- Anchors the lower end of a hydraulic brake cylinder to the upright column of a lifting arm.
- The column is a steel tube, 133 mm outside. Datum: its axis.
- The cylinder's lower pin, an M16 screw, lies level, 120 mm out from the axis. The rod end on it is 21 mm wide, and its middle plane is 26.5 mm to one side of the column's. A 3 mm washer goes between rod end and foot.
- The cylinder stands almost upright and leans a few degrees as the arm moves. Its 55 mm body begins 75 mm above the pin.
- Load: 20 kN along the cylinder, up or down, when its relief valve opens.
- Indoor workshop; needed 150 times a year.

The 20 kN acts 53 mm out from the column's face, so the root must be tall: 140 mm of 15 mm plate sees 1.07 kN m / 49 cm³ = 22 MPa. From there the plate tapers to a 24 mm radius round the pin, which keeps it below the cylinder's body.

Thickness is set by the offset, not by that bending. The rod end's middle stands 21 mm beside the plate's middle, which twists the plate with 0.42 kN m. Just inside the hole, where it's 65 mm tall, this gives about 97 MPa of shear, and the load itself adds 31. The screw's bearing pressure is about 83 MPa.

One flat piece of S355, laser-cut and welded to the column, does the job without bending or a second lug. The 16.5 mm hole is drilled rather than cut, because it carries the pin load.

CAD program (CadQuery, mm):

```python
"""Damper foot. Stands out from the column; x from the column's axis, y up from the cylinder's lower pin.

z = 0 is the face that the washer lies on, 13 mm to the rod end's side of the column's axis; z points away from the rod end.
"""

import cadquery as cq

COLUMN_D = 133
DAMPER_X = 120
DAMPER_PLATE_T = 15
DAMPER_EYE_R = 24
DAMPER_HOLE = 16.5
DAMPER_ROOT = 140

wall, r = COLUMN_D / 2, DAMPER_EYE_R
foot = (
    cq.Workplane("XY")
    .moveTo(wall, -DAMPER_ROOT / 2)
    .lineTo(wall + 10, -DAMPER_ROOT / 2)
    .lineTo(DAMPER_X, -r)
    .threePointArc((DAMPER_X + r, 0), (DAMPER_X, r))
    .lineTo(wall + 10, DAMPER_ROOT / 2)
    .lineTo(wall, DAMPER_ROOT / 2)
    .close()
    .moveTo(DAMPER_X, 0)
    .circle(DAMPER_HOLE / 2)
    .extrude(DAMPER_PLATE_T)
)

result = foot
```
